Under the washable filter of a robot vacuum's dustbin, dusty air must not creep round the frame at 4,000 Pa. The filter frame measures 130 by 45 mm with corners of 2 mm, and its lower rim is 1.4 mm wide; the pleated pack inside starts 0.3 mm higher.

The frame stops 1.0 mm above a step in the bin's top. On the same centre, the step's opening is 124 by 39 mm, and in it lies a mesh frame of 123.6 by 38.6 mm, flush with the step, which should be kept from lifting. The filter comes out for washing and may go back damp. Plan on 30,000 a year.

The seal has two jobs: to close the joint under the filter's rim, and to reach far enough inward to cover the mesh frame. I use 1.5 mm foam of soft closed-cell EPDM, since open cells would let air through and stay wet. It is cut on a steel-rule die and glued to the filter, so that it comes out with it and can be rinsed.

The outside matches the filter, 130 by 45 mm. The web is 4.2 mm wide, and so passes the edge of the mesh frame by 1.0 mm all round. Under the rim the 1.0 mm gap squeezes the foam by a third. Further in, below the pleats, the gap is 1.3 mm and the squeeze only 0.2 mm; that is enough to keep the mesh frame down, but not a seal to rely on. The opening left for air is 121.6 by 36.6 mm.

CAD program (CadQuery, mm):

```python
"""Filter gasket. It seals the filter on its step, and holds the mesh frame down.

The filter's centre lies at x = 0, y = -34.5; the gasket's underside is z = 0.
"""

import cadquery as cq

SEAL_T = 1.5
FILTER = (-65, 65, -57, -12)
MESH_INSET = 3.2


def prism(x0, x1, y0, y1, radius, height, grow=0):
    return (
        cq.Workplane("XY", origin=((x0 + x1) / 2, (y0 + y1) / 2, 0))
        .rect(x1 - x0 + 2 * grow, y1 - y0 + 2 * grow)
        .extrude(height)
        .edges("|Z")
        .fillet(radius)
    )


web = MESH_INSET + 1
gasket = prism(*FILTER, 2, SEAL_T).cut(prism(*FILTER, 0.5, SEAL_T, grow=-web))

result = gasket
```
